Three thousand times a year, a small stepper motor needs a piece that locates it in its host, houses its thrust bearing and centres that bearing in the stator, where the rotor runs with a radial gap of only 0.04 mm. From the mounting face, the host's 11 H7 bore takes a register 2 mm high in front; behind lie a 2.4 mm cap plate with a 10 H7 hole for bonding, a coil former with an 8 mm bore, the stator's 7.7 H6 bore from 5 mm on, and the magnetised rotor from 6.7 mm on. The bearing is 8 mm outside and 2.5 mm wide, with its rear face at 2 mm, a 5.8 mm inner ring and a 7.2 mm outer ring bore; a 5.8 mm shaft passes on behind it, a 1.3 mm long ring is bonded in front of it, and thrust reaches 35 N both ways.

The narrow air gap decides this part: bearing seat and stator spigot must share one axis. I turn it in one chucking, then grind seat and spigot in one holding, with the 8 mm H6 seat within 0.012 mm of the spigot. Stainless 304 is nearly non-magnetic, so the nose next to the rotor draws little flux.

The spigot is 7.69 mm j6 and enters the stator by 1.4 mm, stopping 0.3 mm short of the rotor. Its wall is 0.75 mm round a 6.2 mm hole, which clears the shaft by 0.2 mm. The same hole leaves a 0.9 mm wide shoulder that touches only the bearing's outer ring.

The register is 11 mm, +0/−0.05, so it slips into the host. Behind it a 9.98 mm body leaves 0.02 mm for the bond, and the step between them rests on the cap.

The part in build123d (millimetres):

```python
"""Pilot."""

from build123d import *

EDGE_BREAK = 0.2
LEAD_IN = 0.3
BORE = 7.7
FRONT_L = 5
SPIGOT_D, SPIGOT_ENTRY = BORE - 0.01, 1.4
BOND = 0.02  # play of a bonded round seat
PILOT_D, PILOT_H = 11, 2
PILOT_SEAT, PILOT_BODY_L, PILOT_HOLE = 10, 2.6, 6.2
RING_SINK = 0.2
RING_L = 1.3
FRONT_BEARING = (5, 8, 2.5, 5.8, 7.2)  # MR85ZZ
SHAFT_AT = RING_SINK - PILOT_H
FRONT_BEARING_AT = SHAFT_AT + RING_L
FRONT_BEARING_END = FRONT_BEARING_AT + FRONT_BEARING[2]
UP = (Align.CENTER, Align.CENTER, Align.MIN)
DOWN = (Align.CENTER, Align.CENTER, Align.MAX)


def circles_at(part, d, z):
    """The round edges of a diameter at a height."""
    return [e for e in part.edges().filter_by(GeomType.CIRCLE) if abs(2 * e.radius - d) < 0.005 and abs(e.center().Z - z) < 0.005]


with BuildPart() as pilot:
    Cylinder(PILOT_D / 2, PILOT_H, align=DOWN)
    Cylinder((PILOT_SEAT - BOND) / 2, PILOT_BODY_L, align=UP)
    Cylinder(SPIGOT_D / 2, FRONT_L + SPIGOT_ENTRY, align=UP)
    chamfer(pilot.edges().group_by(Axis.Z)[-1], LEAD_IN)
    chamfer(circles_at(pilot, PILOT_SEAT - BOND, PILOT_BODY_L), EDGE_BREAK)
    chamfer(circles_at(pilot, PILOT_D, -PILOT_H), LEAD_IN)
    with Locations((0, 0, -PILOT_H)):
        Cylinder(FRONT_BEARING[1] / 2, PILOT_H + FRONT_BEARING_END, align=UP, mode=Mode.SUBTRACT)  # H6
        Cylinder(PILOT_HOLE / 2, PILOT_H + FRONT_L + SPIGOT_ENTRY, align=UP, mode=Mode.SUBTRACT)
    chamfer(circles_at(pilot, FRONT_BEARING[1], -PILOT_H), LEAD_IN)

result = pilot.part
```
